A training station has two control boxes on its deck, one with four push buttons and one with an emergency stop. Both use the same body, which is your part: 100 a year.

Datum: the middle of the footprint, on the deck. A 2 mm panel with the buttons is welded on top. The four buttons sit at 35 mm pitch with 22 mm bezels. The deepest switch with its plug reaches 43 mm below the panel's face, and the leads need a slack loop up to 31 mm above the deck, 27 mm out from the middle on every side. The box must lift off for service with its leads on. It is held by two M3 screws driven from outside into a bracket on the deck: one through the +x side at y = 16, one through the +y side at x = -16, both at z = 13.5.

The boxes stand 89.5 mm apart, centre to centre. Someone will slap the stop with 100 N. It is seen from all sides.

Four closed sides without a seam are simplest as a length of square tube. I use 75 x 75 x 2 mm in 6063-T6, which leaves 71 mm inside. The lead loops need a little over 54 mm, so there is room outside them for the bracket, and 14.5 mm stays free between the boxes.

Switch and loop together need 43 + 31 = 74 mm. The tube is sawn to 77 mm, and with the 2 mm panel the top face comes to 79 mm.

A 100 N slap runs straight down the walls. Their section is about 580 mm², so the stress is under 0.2 MPa; 2 mm is there for the weld and for knocks.

The only other work is two 3.4 mm holes for the M3 screws, at 13.5 mm height in two neighbouring sides. The bottom stays open, so the box lifts off over its leads. Coating follows the welding of the panel, so it covers the joint.

CAD program (build123d, mm):

```python
"""Box shell."""

import math
from collections import namedtuple
from build123d import *

CLEAR = {3: 3.4, 4: 4.5, 5: 5.5}
SINK = {3: 6.8, 4: 9.1}
DRILL_POINT = 118
BOX = 75
BOX_H = 79
BOX_T = 2
BOX_R = 3
BOX_SCREW_Y, BOX_SCREW_H = 16, 13.5
LEFT = (-1, 0, 0)
FRONT = (0, -1, 0)


def facing(at, way):
    """A place whose z axis points along way."""
    return Plane(origin=at, z_dir=way).location


Drilled = namedtuple("Drilled", "at way d depth tap tap_depth pitch sink reamed", defaults=(0, 0, 0, 0, False))


def clearance(at, way, size, wall, sunk=False):
    return Drilled(at, way, CLEAR[size], wall + 0.5, sink=SINK[size] if sunk else 0)


def half_section(*points):
    """Half the section of a round piece, as radius and height."""
    with BuildSketch(Plane.XZ) as section:
        with BuildLine():
            Polyline(*points, close=True)
        make_face()
    return section.sketch


def drill(holes):
    """Cuts drilled, tapped and countersunk holes into the piece that is being built."""
    for hole in holes:
        r = hole.d / 2
        if hole.tap:
            mouth = [(hole.tap / 2, -1), (hole.tap / 2, hole.tap_depth), (r, hole.tap_depth)]
        elif hole.sink:
            mouth = [(hole.sink / 2, -1), (hole.sink / 2, 0), (r, hole.sink / 2 - r)]
        else:
            mouth = [(r, -1)]
        place = facing(hole.at, hole.way)
        section = half_section((0, -1), *mouth, (r, hole.depth), (0, hole.depth + r / math.tan(math.radians(DRILL_POINT / 2))))
        revolve(place * section, Axis(hole.at, hole.way), mode=Mode.SUBTRACT)


SHELL_H = BOX_H - BOX_T
SHELL_HOLES = [clearance((BOX / 2, BOX_SCREW_Y, BOX_SCREW_H), LEFT, 3, BOX_T), clearance((-BOX_SCREW_Y, BOX / 2, BOX_SCREW_H), FRONT, 3, BOX_T)]

with BuildPart() as shell:
    with BuildSketch():
        RectangleRounded(BOX, BOX, BOX_R)
        RectangleRounded(BOX - 2 * BOX_T, BOX - 2 * BOX_T, BOX_R - BOX_T, mode=Mode.SUBTRACT)
    extrude(amount=SHELL_H)
    drill(SHELL_HOLES)

result = shell.part
```
